- Closes the lower end of an underwater electronics drum and carries its outside connections. Datum: drum axis; x forward.
- Drum: 296 mm outside, 275 bore. Its end face bears from radius 140.5 outward; eight M4 threads lie on radius 143 (from 22.5 degrees, every 45).
- Frame plate below: 252 mm opening. On radius 135 it has two M5 holes (0 and 180 degrees) and six M4 holes (from 30 degrees, every 60). Eight 9 mm holes on radius 143 take the heads of the drum's screws.
- Connections: sixteen M10 fittings, fifteen of them with 17 mm plug sleeves; one M20 with a 30 mm sleeve.
- Inside: M4 fixings at (±70, ±70) and (80, ±24); M3 at (51, ±33) and (-85, ±33). Eight speed controllers need cooling.
- A zinc anode takes an M5 screw at the centre.
- 10 bar of sea water outside, air inside.
- 10 a year.

Sea pressure bends this end like a drumhead. A flat 14 mm plate would see 1.24 x (140.5 / 14)² = 125 MPa at its centre. A 6 mm boss on the outside makes it 20 mm there; a plate of that thickness throughout would see 61 MPa. The boss tapers out at radius 90, clear of the fittings.

All 17 fittings sit on radius 110. The large plug's sleeve then reaches 125 mm, just inside the plate's opening.

It is turned from 6061-T6, drilled and hard anodised. The anode's M5 thread and a 28 mm circle round it must be masked first: the oxide insulates, and the zinc protects only metal that it is in electrical contact with. The metal leads the controllers' heat straight to the sea. A 17 mm spigot carries two O-rings of 3 mm cord. Its tip is 0.2 mm smaller in radius, so it stays off the bore when the end dishes. Inside threads are blind.

CAD program (build123d, mm):

```python
"""Base."""

import math
from collections import namedtuple
from build123d import *

SHELL_SCREW_R = 135
DRUM_D = 296
DRUM_BORE = 275
END_T = 14
SPIGOT_H = 17
SPIGOT_BORE = 262
BASE_BOSS = (45, 90, 6)
SPIGOT_RELIEF = 0.2
DRUM_SCREW_R = 143
SPIGOT_PLAY = 0.2
SQUEEZE = 0.8
GROOVE = 4 / 3
PORT_R, THRUSTER_PORTS = 110, (58, 122, 76, 104)
PORTS = dict(sonar=8, log=22, port_lamp=36, starboard_lamp=-36, camera=-8, altimeter=-22, tether=-158)
GAUGE_PORT, POWER_PORT = 150, 180
Connector = namedtuple("Connector", "thread stud across barrel sleeve length")  # a socket's stud, hexagon and threaded barrel; its plug's sleeve, and where that plug ends
SMALL_PORT = Connector(10, 16, 16, 14, 17, 36)
LARGE_PORT = Connector(20, END_T, 26, 24, 30, 44)
DECK_POST = 70
CONTACTOR_X, CONTACTOR_SCREW = 80, 24
Unit = namedtuple("Unit", "x y length width height")
BOARD_EDGE = 5
POWER_BOARD = Unit(-17, 0, 146, 76, 10)
POD_MOUTH_L = 14
LAMP_THREAD = 27
PITCH = {2.5: 0.45, 3: 0.5, 4: 0.7, 5: 0.8, 6: 1, 8: 1.25, 10: 1.5, 16: 2, 20: 2.5, LAMP_THREAD: 1}
CLEAR = {2.5: 2.9, 3: 3.4, 4: 4.5, 5: 5.5, 6: 6.6, 8: 9, 10: 11}
X = Vector(1, 0, 0)
Z = Vector(0, 0, 1)
SIDES, CORNERS = (1, -1), [(1, 1), (-1, 1), (1, -1), (-1, -1)]


def polar(r, angle, z=0):
    return Vector(r * math.cos(math.radians(angle)), r * math.sin(math.radians(angle)), z)


def ring(r, count, start=0, z=0):
    return [polar(r, start + 360 * k / count, z) for k in range(count)]


def turned(*profile):
    """The solid that an outline of (radius, z) gives about the z axis."""
    return Solid.revolve(Plane.XZ * Face(Wire.make_polygon(profile)), 360, Axis.Z)


Bore = namedtuple("Bore", "at way d depth kind sink", defaults=("drill", 0))


def drilled_size(bore):
    """Diameter and depth of the drill that starts the hole."""
    if "tap" in bore.kind:
        return round(bore.d - PITCH[bore.d], 2), bore.depth + 3 * PITCH[bore.d]
    return (round(bore.d - 0.2, 1), bore.depth + (0.5 if bore.kind == "ream" else 1)) if "ream" in bore.kind else (bore.d, bore.depth)


def cutters(bores):
    solids = []
    for bore in bores:
        (core, deep), r = drilled_size(bore), bore.d / 2
        mouth = [(bore.sink / 2, -1), (bore.sink / 2, 0), (r, bore.sink / 2 - r)] if bore.sink else [(r, -1)]
        end = [(0, bore.depth)] if bore.kind == "flat" else [(core / 2, bore.depth)] * (core < bore.d) + [(core / 2, deep)] * (deep > bore.depth) + [(0, deep + 0.3 * core)]
        solids.append(Plane(bore.at, z_dir=bore.way) * turned((0, -1), *mouth, (r, bore.depth), *end))
    return solids


DRUM_POINTS, SHELL_POINTS = ring(DRUM_SCREW_R, 8, 22.5), ring(SHELL_SCREW_R, 6, 30)
MOUNT_POINTS = ring(SHELL_SCREW_R, 2)
BREAK = 0.5
Spigot = namedtuple("Spigot", "d flange bore length grooves cord recess floor mouth relief boss", defaults=(0, 0, None))
DRUM_END = Spigot(DRUM_D, END_T, DRUM_BORE, SPIGOT_H, (3, 9.5), 3, SPIGOT_BORE, END_T, relief=SPIGOT_RELIEF)
BASE_END = DRUM_END._replace(boss=BASE_BOSS)
groove_width = lambda cap: round(GROOVE * cap.cord, 1)
groove_d = lambda cap: cap.bore - 2 * SQUEEZE * cap.cord


def cap_outline(cap):
    r, s, end = cap.d / 2, (cap.bore - SPIGOT_PLAY) / 2, cap.flange + cap.length
    pilot, step = (cap.mouth - SPIGOT_PLAY) / 2, cap.flange + POD_MOUTH_L - 1
    root = [(pilot, cap.flange), (pilot, step), (s, step + 1)] if cap.mouth else [(s, cap.flange)]
    tip = [(s, cap.flange + cap.grooves[-1] + groove_width(cap))] * bool(cap.relief) + [(s - cap.relief, end - 1), (s - cap.relief - BREAK, end)]
    return [(r - 1, 0), (r, 1), (r, cap.flange - BREAK), (r - BREAK, cap.flange), *root, *tip]


def cap_face(cap):
    """The outer face, from the axis."""
    top, foot, high = cap.boss or (0, 0, 0)
    return [(0, -high), (top, -high), (foot, 0)] if high else [(0, 0)]


def corners_of(board):
    return [Vector(a * (board.length / 2 - BOARD_EDGE), b * (board.width / 2 - BOARD_EDGE)) for a, b in CORNERS]


PORT_ANGLES = [side * angle for side in SIDES for angle in THRUSTER_PORTS] + list(PORTS.values())
POST_POINTS = [Vector(a * DECK_POST, b * DECK_POST) for a, b in CORNERS]
POWER_POINTS = [p + X * POWER_BOARD.x for p in corners_of(POWER_BOARD)]
CONTACTOR_POINTS = [Vector(CONTACTOR_X, s * CONTACTOR_SCREW) for s in SIDES]
RIM_BORES = [Bore(p, Z, CLEAR[4], END_T) for p in DRUM_POINTS] + [Bore(p, Z, 4, 9.5, "tap") for p in SHELL_POINTS]
BASE_OUTER_BORES = (RIM_BORES + [Bore(p, Z, 5, 9.5, "tap") for p in MOUNT_POINTS] + [Bore(Z * -BASE_BOSS[2], Z, 5, 7.5, "tap")] + [Bore(polar(PORT_R, a), Z, SMALL_PORT.thread, END_T, "through tap") for a in PORT_ANGLES + [GAUGE_PORT]]
                    + [Bore(polar(PORT_R, POWER_PORT), Z, LARGE_PORT.thread, END_T, "through tap")])
BASE_INNER_BORES = [Bore(p + Z * END_T, -Z, 4, 8, "tap") for p in POST_POINTS + CONTACTOR_POINTS] + [Bore(p + Z * END_T, -Z, 3, 7, "tap") for p in POWER_POINTS]
cap = BASE_END
bores = BASE_OUTER_BORES + BASE_INNER_BORES

end = cap.flange + cap.length
with BuildPart() as part:
    add(turned(*cap_face(cap), *cap_outline(cap), *([(cap.recess / 2, end), (cap.recess / 2, cap.floor), (0, cap.floor)] if cap.recess else [(0, end)])))
    for z in cap.grooves:
        low, high = cap.flange + z, cap.flange + z + groove_width(cap)
        add(turned((groove_d(cap) / 2, low), (cap.d, low), (cap.d, high), (groove_d(cap) / 2, high)), mode=Mode.SUBTRACT)
    add(cutters(bores), mode=Mode.SUBTRACT)

result = part.part
```
